A metal plate inside an exoskeleton's waist belt ties the belt to the frame, right behind the small of the wearer's back. It needs a cushion.

- The plate is flat, 90 mm high and 100 wide, with 10 mm corners and a central window 70 high by 54 wide.
- Four flush M5 screw heads lie in its face, 74 mm apart across and 66 mm apart in height.
- Hook-and-loop tape holds the cushion to the plate.
- The plate presses toward the back with up to 330 N.
- The wearer may have it on for an hour at a time, over light clothing.
- Sweat and disinfectant.
- 100 a year.

With its window the plate has only about 5,200 mm² of metal, so 330 N means 63 kPa under its frame. The cushion has to bridge the window and the screw heads and keep the plate's rim off the spine.

I use one unbroken piece of closed-cell EVA foam, 6 mm thick, so that sweat and disinfectant wipe off and don't soak in. It is 98 by 108 mm, which is 4 mm more than the plate on every side, so the rim stays covered when the wearer leans. But foam alone doesn't bridge the window: it bears only where metal backs it, so the pressure stays near 63 kPa. So the pad has a stiff back: an aluminium sheet 1 mm thick, cut to the plate's outline of 90 by 100 mm with its 10 mm corners, anodised against sweat and disinfectant, and glued to the foam. The hook-and-loop tape sticks to this sheet, and the pad is 7 mm thick in all. That shares the 330 N over about 8,900 mm², which is 37 kPa, and sags less than 1 mm over the window. The foam's corners are rounded at 14 mm to follow the plate's at the same margin.

The plate is flat, so the foam and its back are too: both are cut from sheet by laser, and they need no forming.

The model, in CadQuery:

```python
"""Lumbar pad."""

import cadquery as cq

LUMBAR_Z = 143
WAIST_T = 8
BELT_PLATE = (-78, 12, 50)
BELT_PLATE_T = 4
PAD_T = 6
PAD_MARGIN = 4
BACK_T = 1  # the aluminium sheet behind the foam


def pad(x0, x1, half, r, z0, z1):
    """A flat pad from z0 to z1, its corners rounded by r."""
    return (
        cq.Workplane("XY", origin=((x0 + x1) / 2, 0, z0))
        .rect(x1 - x0, 2 * half)
        .extrude(z1 - z0)
        .edges("|Z")
        .fillet(r)
    )


BELT_PLATE_Z = (LUMBAR_Z - WAIST_T - BELT_PLATE_T, LUMBAR_Z - WAIST_T)


def make_lumbar_pad():
    """Covers the belt plate. X is up from the plate's upper screws, Y to the wearer's left, Z to the rear; the plate's face is at Z = 131."""
    low, high, half = BELT_PLATE
    cushion = pad(low - PAD_MARGIN, high + PAD_MARGIN, half + PAD_MARGIN, 14, BELT_PLATE_Z[0] - BACK_T - PAD_T, BELT_PLATE_Z[0] - BACK_T)
    # The stiff back has the plate's outline and bridges its window; it is glued to the foam, and drawn as one solid with it
    back = pad(low, high, half, 10, BELT_PLATE_Z[0] - BACK_T, BELT_PLATE_Z[0])
    return cushion.union(back)


result = make_lumbar_pad()
```
